At the elbow of a robot arm a small roll joint hangs on a larger bending joint. Design the shell that joins them.

The datum is the nose plane of the small joint, with heights along its axis. Its drive enters there: an 80 mm flange bears at 27 mm, with ten M3 screws and three 3 mm pins on a 74 mm circle, and a 68 mm body behind. Two more M3 screws on that circle only keep the drive together; they end level with its flange, and their tips need room. An 82 mm lip seal sits in the nose.

The large joint meets it from the side, on an axis at 58 mm height. Its 104 mm spigot is held by eight radial M5 countersunk screws, 76 mm from the small joint's axis, under a 117 mm band that starts 69 mm out. Two M3 screws hold the band, and a 4 mm pin in the collar, 72.5 mm out on the cap's side, finds a slot in the spigot's tip.

A cap closes the back on a seam sloped at 20°, which crosses the axis at 91 mm, and locates in a 91 mm bore. Peak torques are 137 N m at the side and 54 N m at the small drive. The arm is splashed and wiped. Quantity: 500 a year.

The side opening is wider than the body that it grows from: a 117 mm mouth on a barrel that is 99 mm at its largest. The neck therefore flares outward from the barrel to the mouth, and the hollow flares with it, from 71 to 99 mm across as cast. That thins the metal behind the large collar, but does not rid the neck of thick spots: about 40 mm out, each flank is still some 15 mm thick, three times the barrel wall. The foundry must feed or chill both flanks against shrinkage.

Such a shape needs a core, and 500 a year does not justify a permanent die, so it is sand cast in A356 round one core. The core leaves through nose, port and seam, and those openings are milled afterwards.

The barrel wall is 5 mm as cast; the cap's bore leaves about 4 mm of it, and the lip seal's seat 2.5 mm at the nose. A 12 mm ledge behind the drive's flange takes M3 threads 9 mm deep. The large collar, 114 mm over 104 mm, has a polar section modulus of 89,400 mm³ before its screw holes, so 137 N m, which twists it about its own axis, shears it at only about 1.5 MPa.

The model, in build123d:

```python
"""Elbow housing."""

import math
from functools import cache
from build123d import *

class Large:
    """Joints 1 and 2."""
    name = motor_name = "Large"
    nose, belly, belly_z, seam_z = 116, 125, 100, 116
    mouth, port_x, port_z, band = 117, 63, 72, 15
    cap_h = 59
    posts = ((20, 26, 37), (-20, 36, 17))  # under the cap's screws: x, +-y, length
    wall, ledge = 6, 14
    spigot, rim, radial_m, radial_screw = 104, 88, 5, 12
    gear, gear_od, gear_flange, gear_pcd, gear_m, gear_body, gear_depth, gear_top = 25, 110, 9, 102, 4, 90, 27.5, 21
    out_d, out_pcd, out_m, out_screw, in_d, in_pcd, in_m, in_end, gear_shaft, gear_bore = 76, 57, 5, 16, 42, 35.5, 3, 33.5, 35, 29
    stator, stack, winding, stator_rim, stator_bore, rotor_bore, overhang = 85, 26, 5.5, 2.2, 63, 51, 2
    journal, bearing, bearing_w, ball, lip_bore, shaft_bore = 45, 58, 7, 3.5, 52, 42
    brake, brake_pcd, window, tube, tube_bore = 80, 72, 20, 22, 19
    tube_journal, tube_bearing_w, tube_ball, ring_bore = 30, 7, 3.5, 26
    hub, beam = 70, 4
    gear_grip, seat_pin, seat_pin_l, seat_pin_depth, out_pin = 11, 4, 20, 7, 6
    board, board_hole, board_flats, standoff, grip_x, boot_h = 90, 20, 18, 12, 47.5, 20
    # Power along the axis, the bus through the port, motor, brake, encoder, torque sensor, thermistor, signals along the axis, and the second encoder
    sockets = {"J1": (-6, 20), "J2": (26, 0), "J3": (-21, 0), "J4": (-8, 36), "J5": (0, -36), "J6": (-4, -18), "J7": (-20, 21), "J8": (6, 20), "J9": (3, 35)}
    motor_torque, motor_constant, motor_rpm, motor_grams = 1.4, 0.11, 5100, (510, 77, 212)  # the torque lasts in the shut joint; grams of the wound stack, the end turns and the rotor
    motor_amps, brake_torque, brake_watts = 11.4, 1.4, 8


class Medium(Large):
    """Joint 3: a large joint round a shorter motor. Only motor, motor housing, rotor shaft, cable tube and posts are its own."""
    motor_name = "Medium"
    posts = tuple((x, y, length + Large.stack // 2) for x, y, length in Large.posts)  # they end under the same cap
    stack = Large.stack // 2
    motor_torque, motor_constant, motor_rpm, motor_grams, motor_amps = 0.8, 0.09, 6000, (255, 77, 120), 8.6


class Small:
    """Joints 4 to 6."""
    name = motor_name = "Small"
    nose, belly, belly_z, seam_z = 87, 99, 85, 91
    mouth, port_x, port_z, band = 88, 50, 58, 13
    cap_h, crown, crown_shift, crown_r = 59, 68, 8, 13
    posts = ((13, 22, 25), (-18, 27, 15))  # under the cap's screws: x, +-y, length
    wall, ledge = 5, 12
    spigot, rim, radial_m, radial_screw = 76, 62, 4, 10
    gear, gear_od, gear_flange, gear_pcd, gear_m, gear_body, gear_depth, gear_top = 17, 80, 7, 74, 3, 64, 28.5, 20
    out_d, out_pcd, out_m, out_screw, in_d, in_pcd, in_m, in_end, gear_shaft, gear_bore = 54, 40, 3, 14, 32, 22, 2.5, 35.5, 24, 17.5
    stator, stack, winding, stator_rim, stator_bore, rotor_bore, overhang = 60, 14, 4.5, 1.8, 43, 33, 1
    journal, bearing, bearing_w, ball, lip_bore, shaft_bore = 30, 37, 4, 2, 32.5, 27
    brake, brake_pcd, window, tube, tube_bore = 58, 51, 14, 16, 14
    tube_journal, tube_bearing_w, tube_ball, ring_bore = 20, 4, 2, 18
    hub, beam = 49, 3
    gear_grip, seat_pin, seat_pin_l, seat_pin_depth, out_pin = 6, 3, 16, 4, 4
    board, board_hole, board_flats, standoff, grip_x, boot_h = 68, 16, 14.5, 9, 36, 18
    # As on the large board, and the keypad
    sockets = {"J1": (-6.5, 15.5), "J2": (16.5, 0), "J3": (-20, 0), "J4": (-9, 26), "J5": (0, -26), "J6": (-1, -13.5), "J7": (-16.5, 19), "J8": (4.5, 15.5), "J9": (1, 25.5), "J10": (21, -21)}
    motor_torque, motor_constant, motor_rpm, motor_grams = 0.4, 0.09, 6000, (148, 32, 62)
    motor_amps, brake_torque, brake_watts = 4.2, 0.4, 5


SLANT = 20  # of the caps' seams
ELBOW_PORT_X = 69  # the elbow housing has a small barrel and a large port
GAP = 0.5
BAND_T = 1.5
RIB_REACH = 3
LEAD_IN = 0.5
RADIAL_ANGLES = [22.5 + 45 * k for k in range(8)]
BAND_ANGLES = (90, 270)
SUNK = 0.3
DRAW = 0.1  # a collar's countersinks lie so much deeper than the spigot's threads, and their cones pull its shoulder tight
CLOCK_PIN = 4
CLOCK_ANGLE = 180
CLOCK_SLOT = 5
PIN_GRIP = 0.02  # the holes that keep the collars' and the carrier plates' pins (m6) are reamed so much under size
SEAL_GAP = 1.5
LIP_SEAL_SEAT = 5.5
STOCK, CAST_FILLET = 2.5, 3  # left on the castings for machining, and their inside corners
OUTPUT_Z, MOTOR_FLANGE, SLEEVE_WALL = 2, 5, 2
GEAR_ANGLES = [15 + 30 * k for k in range(12)]
KEEP_ANGLES, KEEP_RELIEF = (105, 285), 2  # two short screws keep a drive together outside its housing
SEAT_ANGLES = [a for a in GEAR_ANGLES if a not in KEEP_ANGLES]
SEAT_PIN_ANGLES = (0, 120, 210)
PIN_ROOM = 0.5
SPRING_W = 1
BEARING_LIP = 1.5
BRAKE_H = 14
BRAKE_GAP = 0.5
CARRIER_T = 4
HUB_COLLAR = 1.5
HUB_SEAT = 15
TUBE_SEAT = 8
METRIC = {2: (0.4, 2.4, 3.8, 1.5), 2.5: (0.45, 2.9, 4.5, 2), 3: (0.5, 3.4, 5.5, 2.5), 4: (0.7, 4.5, 7, 3), 5: (0.8, 5.5, 8.5, 4), 6: (1, 6.6, 10, 5)}
for s in (Large, Medium, Small):  # sizes that follow, and the stations along a joint
    s.collar, s.collar_l = s.mouth - 2 * BAND_T, s.band + GAP - SEAL_GAP
    s.band_z, s.sensor_z = -GAP - s.band / 2, -s.band + GAP
    s.radial_z, s.clock_z = round(-s.band + 1.12 * s.radial_m + 0.9, 1), s.sensor_z + CLOCK_SLOT / 2
    s.seal_track, s.seal_seat = s.gear_od - 6, s.gear_od + 2
    s.nose_bore, s.sleeve = s.gear_od + 0.5, s.gear_body + 2 * SLEEVE_WALL
    s.gear_z = OUTPUT_Z + s.gear_top
    s.seat_z, s.input_z = s.gear_z + MOTOR_FLANGE, s.gear_z + s.in_end
    s.stack_z = s.input_z + 1.5 + s.overhang
    s.bearing_z = s.stack_z + s.stack + s.winding + 1.5
    s.brake_z = s.bearing_z + s.bearing_w + SPRING_W + BEARING_LIP
    s.carrier_z, s.carrier_pcd = s.brake_z + BRAKE_H + BRAKE_GAP, (s.sleeve + s.brake) / 2
    s.encoder_z = s.carrier_z + CARRIER_T
    s.board_z = s.encoder_z + s.standoff
    s.hub_z = s.brake_z - HUB_COLLAR
    s.tube_l = TUBE_SEAT + s.hub_z + HUB_SEAT
    s.out_head_z = OUTPUT_Z + 1.4 * s.out_m - s.out_screw
    s.gauge_z = (s.sensor_z + OUTPUT_Z - 1) / 2  # the beams' neutral plane
    s.cap_pilot = s.belly - 2 * s.wall + 2
    s.cap_pilot_z = round(s.seam_z - s.cap_pilot / 2 * math.tan(math.radians(SLANT)) - RIB_REACH - 2)
    s.lead_r = (s.stator + s.stator_bore) / 4
    s.columns = [(x, side * y, length) for x, y, length in s.posts for side in (1, -1)]
UP, DOWN = (Align.CENTER, Align.CENTER, Align.MIN), (Align.CENTER, Align.CENTER, Align.MAX)


def sin(degrees):
    return math.sin(math.radians(degrees))


def cos(degrees):
    return math.cos(math.radians(degrees))


def tan(degrees):
    return math.tan(math.radians(degrees))


def polar(r, angle):
    return r * cos(angle), r * sin(angle)


def bolt_circle(d, angles):
    return [polar(d / 2, a) for a in angles]


def chamfered(corners):
    """An outline of (r, z) points; a corner (r, z, c) is broken by c."""
    points = []
    for k, (r, z, *c) in enumerate(corners):
        for other in (corners[k - 1], corners[(k + 1) % len(corners)]) if c else ():
            share = c[0] / math.dist((r, z), other[:2])
            points.append((r + (other[0] - r) * share, z + (other[1] - z) * share))
        points += [] if c else [(r, z)]
    return points


def half_section(corners):
    """The face that a round piece is revolved from."""
    return Face(Wire.make_polygon([(r, 0, z) for r, z in chamfered(corners)]))


def hoop(points):
    return Wire([Edge.make_spline(points, periodic=True, parameters=list(range(len(points) + 1)))])


def radial(angle, r, z):
    """A place on a round face, with its z pointing outward."""
    return Rot(0, 0, angle) * Pos(r, 0, z) * Rot(0, 90, 0)


def seam(s):
    return Plane((0, 0, s.seam_z), x_dir=(cos(SLANT), 0, sin(SLANT)), z_dir=(-sin(SLANT), 0, cos(SLANT)))


def port_x(s, mate):
    return s.port_x if mate.mouth == s.mouth else ELBOW_PORT_X


def port(s, mate):
    """Where the nose of a joint of size mate stands in front of the port of a housing of size s."""
    return Pos(port_x(s, mate) + mate.band + GAP, 0, s.port_z) * Rot(0, 90, 0)


def port_depth(s, mate):
    """From that nose to the floor of the port's bore."""
    return mate.band + GAP + (s.port_x - s.gear_od / 2 - 3 if mate is s else 1)


def collar_holes(s):
    """Countersunk holes round a collar, the threads for its band, and the hole for its pin."""
    head = 1.12 * s.radial_m + SUNK
    with BuildPart() as holes:
        with Locations(*[radial(a, s.collar / 2, s.radial_z - DRAW) for a in RADIAL_ANGLES]):
            Cone(0, head, head, align=DOWN)
            Cylinder(METRIC[s.radial_m][1] / 2, 7, align=DOWN)
        with Locations(*[radial(a, s.collar / 2, s.band_z) for a in BAND_ANGLES]):
            Cylinder(1.5, 14)
        with Locations(radial(CLOCK_ANGLE, s.collar / 2, s.clock_z)):
            Cylinder((CLOCK_PIN - PIN_GRIP) / 2, 7, align=DOWN)
    return holes.part


def barrel_r(s, z):
    return s.belly / 2 - (s.belly - s.nose) / 2 * (1 - z / s.belly_z) ** 2


def barrel_section(s, wall, z0, z1):
    """The swollen barrel between two heights, less a wall."""
    middle = (z0 + z1) / 2
    r0, r1 = barrel_r(s, z0) - wall, barrel_r(s, z1) - wall
    bulge = 2 * (barrel_r(s, middle) - wall) - (r0 + r1) / 2
    side = Edge.make_bezier((-r0, 0, z0), (-bulge, 0, middle), (-r1, 0, z1))
    return Face(Wire([side, *Wire.make_polygon([(-r1, 0, z1), (0, 0, z1), (0, 0, z0), (-r0, 0, z0)], close=False).edges()]))


@cache
def neck(s, mate):
    """The blend from the port's round mouth into the barrel."""
    def on_barrel(r, angle, sunk=0.0):
        y, z = r * sin(angle), s.port_z + r * cos(angle)
        share = 1 - sunk / barrel_r(s, z)
        return Vector(share * math.sqrt(barrel_r(s, z) ** 2 - y * y), share * y, z)

    rails = []
    for a in range(0, 360, 10):
        along = s.port_z - 2 if cos(a) < 0 else s.mouth / 2 + 4
        foot = 1 / math.hypot(cos(a) / along, sin(a) / (barrel_r(s, s.port_z) - 0.6))
        lip = Vector(port_x(s, mate), mate.mouth / 2 * sin(a), s.port_z + mate.mouth / 2 * cos(a))
        rails.append((lip, on_barrel(s.mouth / 2, a), on_barrel(foot, a, 0.3)))
    rows = [hoop([p * (1 - t) ** 2 + q * 2 * t * (1 - t) + r * t * t for p, q, r in rails]) for t in (0, 0.25, 0.5, 0.75, 1)]
    root = hoop([Vector(0, 0.8 * r.Y, s.port_z + 0.8 * (r.Z - s.port_z)) for _, _, r in rails])
    return Solid(Shell([Face(rows[0]), *Shell.make_loft(rows).faces(), *Shell.make_loft([rows[-1], root], True).faces(), Face(root)])).fix()


@cache
def housing_room(s, mate, prints=5, under_size=0):
    """What the sand core leaves hollow; it runs out of the three openings by prints."""
    ledge_z, way = s.seat_z + s.ledge, mate.spigot / 2 - STOCK
    throat, ledge_x = s.spigot / 2 - STOCK, s.gear_od / 2 + 3 + STOCK
    flare = [] if mate is s else [(ledge_x + 1, throat), (ELBOW_PORT_X - 4, way)]
    belly = barrel_section(s, s.wall + under_size, ledge_z, s.seam_z + s.belly / 2 * tan(SLANT) + prints)
    with BuildPart() as room:
        with BuildSketch(Plane.XZ.shift_origin((0, 0, s.port_z))):
            Polygon((0, 0), (0, throat), *flare, (port_x(s, mate) + mate.band + prints, way), (port_x(s, mate) + mate.band + prints, 0), align=None)
        revolve(axis=Axis((0, 0, s.port_z), (1, 0, 0)))
        Box(2 * ledge_x, 2 * s.belly, ledge_z, align=UP, mode=Mode.SUBTRACT)  # the ledge that the drive is screwed to
        revolve(belly.fillet_2d(CAST_FILLET, [belly.vertices().sort_by_distance((-s.belly, 0, 0))[0]]), Axis.Z)
        revolve(half_section([(0, -prints), (s.nose_bore / 2 - STOCK, -prints), (s.nose_bore / 2 - STOCK, s.seat_z - STOCK, CAST_FILLET),
                              (s.sleeve / 2 - STOCK, s.seat_z - STOCK), (s.sleeve / 2 - STOCK, ledge_z + 1), (0, ledge_z + 1)]), Axis.Z)
    return room.part


def seat_thread(s):
    """The depth of the seat screws' holes; the large ones go through the ledge."""
    return s.ledge + CAST_FILLET if s is Large else s.gear_grip + 3


s = Small
mate = Large

blend, room, holes, mouth = neck(s, mate), housing_room(s, mate), collar_holes(mate), port(s, mate)
bore, depth = mate.spigot / 2, port_depth(s, mate)
with BuildPart() as housing:
    revolve(barrel_section(s, 0, 0, s.seam_z + s.belly / 4), Axis.Z)
    add(blend)
    split(bisect_by=seam(s), keep=Keep.BOTTOM)
    with Locations(mouth * Pos(0, 0, -SEAL_GAP)):
        Cylinder(mate.collar / 2, mate.collar_l + 1, align=DOWN)
    add(room, mode=Mode.SUBTRACT)
    revolve(half_section([(0, 0), (s.seal_seat / 2 + LEAD_IN, 0), (s.seal_seat / 2, LEAD_IN), (s.seal_seat / 2, LIP_SEAL_SEAT), (0, LIP_SEAL_SEAT)]), Axis.Z, mode=Mode.SUBTRACT)  # the lip seal's seat
    revolve(half_section([(0, 0), (s.nose_bore / 2, 0), (s.nose_bore / 2, s.seat_z), (s.sleeve / 2, s.seat_z, LEAD_IN),
                          (s.sleeve / 2, s.seat_z + s.ledge + 1), (0, s.seat_z + s.ledge + 1)]), Axis.Z, mode=Mode.SUBTRACT)  # the drive's seat, H7
    revolve(mouth * half_section([(0, -SEAL_GAP), (bore + LEAD_IN, -SEAL_GAP), (bore, -SEAL_GAP - LEAD_IN), (bore, -depth), (0, -depth)]), mouth.z_axis, mode=Mode.SUBTRACT)
    with Locations(*[(x, y, s.seat_z) for x, y in bolt_circle(s.gear_pcd, SEAT_ANGLES)]):
        Cylinder(s.gear_m / 2, seat_thread(s), align=UP, mode=Mode.SUBTRACT)
    with Locations(*[(x, y, s.seat_z) for x, y in bolt_circle(s.gear_pcd, SEAT_PIN_ANGLES)]):
        Cylinder(s.seat_pin / 2 + 0.01, s.seat_pin_depth + PIN_ROOM, align=UP, mode=Mode.SUBTRACT)
    with Locations(*[(x, y, s.seat_z) for x, y in bolt_circle(s.gear_pcd, KEEP_ANGLES)]):  # room for the keeper screws' tips
        Cylinder(METRIC[s.gear_m][1] / 2, KEEP_RELIEF, align=UP, mode=Mode.SUBTRACT)
    with Locations((0, 0, s.cap_pilot_z)):  # the cap's pilot
        Cylinder(s.cap_pilot / 2, s.belly, align=UP, mode=Mode.SUBTRACT)
    add(mouth * holes, mode=Mode.SUBTRACT)

result = housing.part
```
